This piece joins a bag gripper to a robot's tool coupler, and everything below hangs from it.

Datum: tool axis, at the coupler's flat face, 160 mm across; z runs down.
- Coupler: six M10 screws on a 125 mm circle, two of them on the y axis, and two opposite 10 mm pins on the same circle, midway between screws, at 60° and 240° from x toward y. Screws enter from below, with 25 mm washers.
- Four square posts, 40 × 40 mm, stand against the underside at x = ±170, y = ±150. Each has an M8 thread in its end.
- A small signal box hangs at the −x side, at y = 122, on two M4 screws 30 mm apart, one above the other, 30 and 60 mm below the coupler's face.

Gripper and bag weigh up to 130 kg, with their centre about 0.45 m below. Allow 1 g upward and 1 g sideways on top of their weight. Keep it light, as it counts against the payload. 200 a year.

A folded channel gives a flat top for coupler and posts, and downturned sides that stiffen it and carry the signal box. I cut it by laser from 10 mm 5052-H32. This alloy folds at a 15 mm inner radius without cracking, which a harder grade such as 6061-T6 might not.

The posts set the width. Their outer faces lie at 190 mm, and the bend starts exactly there, so they stand on flat metal. Adding 15 mm of radius and 10 mm of sheet each side gives 430 mm. The length is 340 mm, which covers the posts the other way.

Across the channel only the flat sheet resists. One pair of posts pulls with 1.27 kN from weight and lift, and 1.69 kN from the sideways jerk. At 116 mm from the screws that is 343 N m over the 5,300 mm³ that two screw holes leave there, or about 65 MPa, a third of yield.

The sides are 72 mm high, enough for the lower M4 thread. The pin holes are reamed, and the part is anodised.

The model, in CadQuery:

```python
"""Gripper head, drawn upside down: z = 0 is the coupler's face, and z runs down from it."""

import cadquery as cq

CLEAR = {8: 9, 10: 11}
BRUSHED = 0.3

TOOL_CIRCLE = 125
BEAM_X = 150
POST_Y = 170
width, height, length, sheet, radius = 430, 72, 340, 10, 15  # the posts stand on the flat between its bends
HEAD_BOX_SCREWS = [(122, 30), (122, 60)]

half, t, r = width / 2, sheet, radius
part = (
    cq.Workplane("XZ")
    .moveTo(-half, height)
    .vLineTo(r + t)
    .tangentArcPoint((r + t, -r - t))
    .hLineTo(half - r - t)
    .tangentArcPoint((r + t, r + t))
    .vLineTo(height)
    .hLineTo(half - t)
    .vLineTo(r + t)
    .tangentArcPoint((-r, -r))
    .hLineTo(r + t - half)
    .tangentArcPoint((-r, r))
    .vLineTo(height)
    .close()
    .extrude(length / 2, both=True)
    .edges("<Y or >Y or >Z")
    .chamfer(BRUSHED)
)

tool_screws = cq.Workplane("XY").polarArray(TOOL_CIRCLE / 2, 30, 360, 6).circle(CLEAR[10] / 2).extrude(t)
post_screws = cq.Workplane("XY").rarray(2 * POST_Y, 2 * BEAM_X, 2, 2).circle(CLEAR[8] / 2).extrude(t)
head_box_screws = cq.Workplane("YZ", origin=(-half, 0, 0)).pushPoints(HEAD_BOX_SCREWS).circle(4 / 2).extrude(t)
head_dowels = cq.Workplane("XY").polarArray(TOOL_CIRCLE / 2, 60, 360, 2).circle(10 / 2).extrude(t)

result = part.cut(tool_screws).cut(post_screws).cut(head_box_screws).cut(head_dowels)
```
